A small aircraft's backup battery slides in from the tail and needs something to rest on. Coordinates in mm: x forward from the aircraft's centre, z up from the top of its belly plate.

The battery weighs 0.52 kg and is 62 wide. It lies from x -108 to -50 with its underside at z 12. Two M3 screws come up through the belly plate at (-84, ±10) and pass your part into the battery. A sensor stands on the belly plate from x -63 to -33, 32 wide and 9 high, and can't move. Two of the shell's screw bosses, 6.8 mm thick, reach from the belly plate up to z 11 at (-91, ±31). The belly plate offers M3 screws from below at (-92, ±19.5) and (-58, ±19.5).

A hard landing presses the battery down with 25 N. Grams count. We need 150 a year.

Between the sensor's top at 9 mm and the battery at 12 mm there are only 3 mm. A flat plate of 2 mm fits and leaves 1 mm of air over the sensor; a flange folded down at the front would hit it. Flanges at the sides would pass, but 25 N doesn't call for them.

I cut the plate by laser from 5052-H32, 46 × 52 mm with 3 mm corners. It's narrower than the battery, which only has to rest and slide, and so passes between the shell's bosses with 1.6 mm to spare on each side. Four clinch standoffs, 12 mm long, hang from 4.2 mm holes and meet the belly plate's screws. They end flush on top, so the battery slides over them. Two 3.4 mm holes pass the battery's own screws.

A 20 mm hole near the middle saves 1.7 g. Across it 26 mm of plate remain: 25 N on the 39 mm between standoffs gives 244 N mm and about 14 MPa, against some 190 MPa at yield.

The battery's screws load the plate far more. Tightened to 0.5 N m, each pulls with about 830 N across the 10 mm of air under the shelf. They sit 9.5 mm inside the standoffs: in a plate without props that gives 7900 N mm and about 460 MPa across the 20 mm hole, over twice the yield. If the battery's floor is stiff enough to take it, the belly plate bends instead. So an aluminium sleeve of 6 × 3.2 × 10 mm stands under each of the two 3.4 mm holes, bonded on so that it stays when the screws come out. It takes the pull straight down to the belly plate, with about 43 MPa where it bears. The pair adds 1.1 g.

The part in build123d (millimetres):

```python
"""Battery shelf with its two sleeves. The plate's underside is z = 0 here, and lies 10 mm above the belly plate's top."""

from build123d import *

SHELF_X = (-98, -52)
SHELF_Y = 26
SHELF_T = 2
SHELF_POSTS = [(x, y) for x in (-92, -58) for y in (-19.5, 19.5)]
BATTERY_SCREWS = [(-84, y) for y in (-10, 10)]
SLEEVE_D, SLEEVE_BORE, SLEEVE_L = 6, 3.2, 10  # bonded on; they prop the shelf on the belly plate where the battery's screws pull
CLINCH_HOLES = {3: 4.2, 4: 5.4}  # thread of a self-clinching nut: its hole; an M3 standoff takes the same
Z = Vector(0, 0, 1)
CUT, FROM_BASE = Mode.SUBTRACT, (Align.CENTER, Align.CENTER, Align.MIN)


def span(half, middle=0):
    return (middle - half, middle + half)


def corners(x, y):
    return [(x[0], y[0]), (x[1], y[0]), (x[1], y[1]), (x[0], y[1])]


def outline(points, plane=Plane.XY, radius=0):
    with BuildSketch() as flat:
        Polygon(*points, align=None)
        if radius:
            fillet(flat.vertices(), radius)
    return plane * flat.sketch


def prism(points, plane, way, mode=Mode.ADD, radius=0):
    extrude(outline(points, plane, radius), amount=way.length, dir=way.normalized(), mode=mode)


def rod(starts, way, d, mode=Mode.ADD):
    with Locations(*[Plane(origin=p, z_dir=way) for p in starts]):
        Cylinder(d / 2, way.length, align=FROM_BASE, mode=mode)


def hole(starts, way, d):
    rod(starts, way, d, CUT)


def at(points, z):
    return [(x, y, z) for x, y in points]


with BuildPart() as shelf:
    prism(corners(SHELF_X, span(SHELF_Y)), Plane.XY, Z * SHELF_T, radius=3)
    hole(at(SHELF_POSTS, 0), Z * SHELF_T, CLINCH_HOLES[3])
    hole(at(BATTERY_SCREWS, 0), Z * SHELF_T, 3.4)
    rod(at(BATTERY_SCREWS, 0), Z * -SLEEVE_L, SLEEVE_D)
    hole(at(BATTERY_SCREWS, 0), Z * -SLEEVE_L, SLEEVE_BORE)
    hole([(SHELF_X[1] - 16, 0, 0)], Z * SHELF_T, 20)

result = shelf.part
```
